A linear stage has a long slot in its top, through which the carriage reaches. This part covers the slot against dust and chips and stays still while the carriage passes beneath and over it.

- Slot: 26 mm wide, in a flat deck. Magnets 3 mm wide, centred 15.6 mm either side of the middle, hold the part down.
- Ends: clamped on lands from 125 to 135 mm either side of the frame's middle, between M3 screws 38 mm apart.
- Carriage: lifts the part 5.5 mm above the deck over its middle 36 mm, and lays it down again by 54 mm from its centre. The passage is 35 mm wide.
- The carriage moves 61.5 mm either way, for half a million cycles. No set may remain behind it.
- 1,000 a year.

The cover must flex at each pass, lie flat again and cling to magnets. Hard-rolled 301 does all three: it is springy, resists rust and becomes magnetic in rolling. It is laser-cut from 0.15 mm foil, and its edges are polished because they rub and flex.

At 34 mm wide it overlaps the slot by 4 mm a side and covers the magnets almost fully. It has 0.5 mm a side in the carriage's passage and 0.5 mm to each clamp screw, so it needs no holes.

The rise of 5.5 mm within 36 mm is split into two opposite arcs of 60 mm radius with a short straight between. Bending strain is 0.15 / (2 × 60) = 0.13%, about 240 MPa, far inside what hard 301 springs back from. The foil is therefore flat when free; the wave is only its fitted shape. Fitted, it spans 269 mm and ends 0.5 mm inside each land. The wave takes up another 1.1 mm, so the flat foil is cut 270.1 mm long.

CAD program (build123d, mm):

```python
"""Sealing strip. z = 0 is the deck."""

import math
from build123d import *

FRAME_L = 250
FLANGE_T = 10
CARRIAGE_X = -6.5
STRIP_W, STRIP_T, STRIP_L = 34, 0.15, FRAME_L + 2 * FLANGE_T - 1
LIFT, CREST, STRIP_R, SLOPE_L = 5.5, 18, 60, 0.5  # the wave that the carriage raises in the strip
WAVE_SPAN = 2 * STRIP_R + STRIP_T
WAVE = math.acos((WAVE_SPAN - LIFT) / math.hypot(WAVE_SPAN, SLOPE_L)) - math.atan2(SLOPE_L, WAVE_SPAN)  # radians
WAVE_RUN = WAVE_SPAN * math.sin(WAVE) + SLOPE_L * math.cos(WAVE)
SIDES = (-1, 1)

# The foil is flat when free. The ramps spring it into this wave, with a strain of 0.13 %, wherever the carriage stands; it is drawn as fitted
with BuildPart() as strip:
    with BuildSketch(Plane.XZ):
        with BuildLine():
            for s in SIDES:
                for z, over, under in ((0, STRIP_R, STRIP_R + STRIP_T), (STRIP_T, STRIP_R + STRIP_T, STRIP_R)):
                    crest, foot = (CARRIAGE_X + s * CREST, LIFT + z), (CARRIAGE_X + s * (CREST + WAVE_RUN), z)
                    upper = (crest[0] + s * over * math.sin(WAVE), crest[1] - over * (1 - math.cos(WAVE)))
                    lower = (foot[0] - s * under * math.sin(WAVE), foot[1] + under * (1 - math.cos(WAVE)))
                    Line((CARRIAGE_X, LIFT + z), crest)
                    RadiusArc(crest, upper, s * over)
                    Line(upper, lower)
                    RadiusArc(lower, foot, -s * under)
                    Line(foot, (s * STRIP_L / 2, z))
                Line((s * STRIP_L / 2, 0), (s * STRIP_L / 2, STRIP_T))
        make_face()
    extrude(amount=STRIP_W / 2, both=True)

result = strip.part
```
